At the lower end of a vertical shaft, an optical scale and a slip ring must turn with the shaft, at up to 200°/s. Greased bearings lie just above, and their oil must not reach the scale.

Measure downward from the fixed encoder deck. The shaft ends at 6, with a Ø111.96 pilot, a 72 mm bore and six M8 threads on Ø92. The scale is a ring of Ø200, bore 170, 10 thick, 0.67 kg; its seat is at 10, and it takes six M4 on Ø184. The slip ring, 1.75 kg, has a Ø66 body that goes up into the shaft; its flange, Ø134, sits at 20 on four M4 on Ø122.

The deck's opening is Ø178 and 22 mm deep above the deck. A turning locknut, Ø145, ends 4 mm above the deck. Fixed read heads begin at radius 100.8. Quantity: 20 a year.

Everything here is round and must run true to the shaft, so the hub is turned. The load is under 3 kg, and 6061-T6 is ample.

A Ø112 bore, 8 mm long, fits the shaft's pilot with 0.04 mm of play. The scale's pilot is Ø169.96 for the same play, and the ring can be clocked before its screws are tightened. The rim above the scale is Ø198, so the scale's edge stands 1 mm proud toward the read heads, and 8 mm thick for the M4 threads.

The upper side is a cup with a lip of Ø170 inside and Ø176 outside. It stands 10 mm above the cup's floor, inside the deck's opening with 1 mm of gap, and catches oil from the bearings.

The floor is 14 mm thick. The M8 heads are sunk 9 mm into it, so that the slip ring's flange lies flat over them.

CAD program (FreeCAD, mm):

```python
"""Encoder hub, drawn upside down: z runs downward from the encoder deck. OUTER_END and CARRIER_Z are heights of the shaft's end and the deck above the floor."""

import math
import FreeCAD as App
import Part
from FreeCAD import Vector

PITCH = {3: 0.5, 4: 0.7, 5: 0.8, 6: 1, 8: 1.25, 10: 1.5, 12: 1.75, 16: 2, 20: 2.5}  # ISO 261 coarse
CLEAR = {3: 3.4, 4: 4.5, 5: 5.5, 6: 6.6, 8: 9, 10: 11, 12: 13.5, 16: 18, 20: 22}  # ISO 273
COUNTERBORE = {4: 8, 5: 10, 6: 11, 8: 15, 10: 18, 12: 20}  # DIN 974
DRILL_POINT = 140
EDGE = 0.5
PILOT_FIT = 0.04  # pilots that centre an encoder's ring or a drive's housing: fine-turned or ground to IT7


def tapped(z, at, m, depth, through=False):
    """Tools for like tapped holes that go down from z. depth: of the thread."""
    if through:
        tool = Part.makeCylinder(m / 2, depth + 2, Vector(0, 0, z - depth - 1))
    else:
        drill = round(m - PITCH[m], 1)
        drilled = depth + 3 * PITCH[m]
        point = drill / 2 / math.tan(math.radians(DRILL_POINT / 2))
        tool = Part.makeCylinder(m / 2, depth + 1, Vector(0, 0, z - depth)).multiFuse([
            Part.makeCylinder(drill / 2, drilled, Vector(0, 0, z - drilled)),
            Part.makeCone(0, drill / 2, point, Vector(0, 0, z - drilled - point)),
        ]).removeSplitter()
    return [tool.translated(Vector(x, y, 0)) for x, y in at]


def bolted(z, at, m, depth, sunk):
    """Tools for like counterbored through holes that go down from z."""
    tool = Part.makeCylinder(CLEAR[m] / 2, depth + 2, Vector(0, 0, z - depth - 1))
    tool = tool.fuse(Part.makeCylinder(COUNTERBORE[m] / 2, sunk + 1, Vector(0, 0, z - sunk))).removeSplitter()
    return [tool.translated(Vector(x, y, 0)) for x, y in at]


def polar(r, angle):
    return r * math.cos(math.radians(angle)), r * math.sin(math.radians(angle))


def circle(d, count, start=0):
    return [polar(d / 2, start + 360 * k / count) for k in range(count)]


def stepped(*steps):
    """Half section from steps (diameter, from z, to z): up the outside, then down the bore."""
    return [Vector(d / 2, 0, z) for d, *ends in steps for z in ends]


RING_BORE = 170
RING_Z = 10
RING_T = 10
RING_SCREWS = circle(184, 6)
RING_TOP, RING_SEAT_D, RING_SEAT_T = RING_Z + RING_T, 198, 8
SPIGOT_L = 8
OUTER_SLIP_RING = (66, 158, 134)
OUTER_PILOT_D = 112
OUTER_END = 170
OUTER_HUB_SCREWS = circle(92, 6, 30)
CARRIER_Z = 176
DRIP_D, DRIP_BORE, DRIP_LIP = 176, 170, 12  # a cup on the encoder hub keeps the bearings' oil off the scale


def chamfered(section):
    """The half section with a lead-in on every square outside corner."""
    points = []
    for a, b, c in zip(section[-1:] + section, section, section[1:] + section[:1]):
        come, go = (b - a).normalize(), (c - b).normalize()
        if come.cross(go).y < -0.99:
            points += [b - come * EDGE, b + go * EDGE]
        else:
            points.append(b)
    return points


def slip_screws(slip_ring):
    return circle(slip_ring[2] - 12, 4, 22.5)


ENCODER_HUB_FLOOR = CARRIER_Z - OUTER_END
section = chamfered(stepped(
    (DRIP_D, -DRIP_LIP, RING_Z - RING_SEAT_T),
    (RING_SEAT_D, RING_Z - RING_SEAT_T, RING_Z),
    (RING_BORE - PILOT_FIT, RING_Z, RING_TOP),
    (OUTER_SLIP_RING[0] + 0.5, RING_TOP, ENCODER_HUB_FLOOR),
    (OUTER_PILOT_D, ENCODER_HUB_FLOOR, ENCODER_HUB_FLOOR - SPIGOT_L),
    (DRIP_BORE, ENCODER_HUB_FLOOR - SPIGOT_L, -DRIP_LIP),
))
holes = (bolted(RING_TOP, OUTER_HUB_SCREWS, 8, RING_TOP - ENCODER_HUB_FLOOR, 9)
         + tapped(RING_Z, RING_SCREWS, 4, RING_SEAT_T, True)
         + tapped(RING_TOP, slip_screws(OUTER_SLIP_RING), 4, 10))

part = Part.Face(Part.makePolygon(section + section[:1])).revolve(Vector(0, 0, 0), Vector(0, 0, 1), 360)

result = part.cut(holes)
Part.show(result)
```
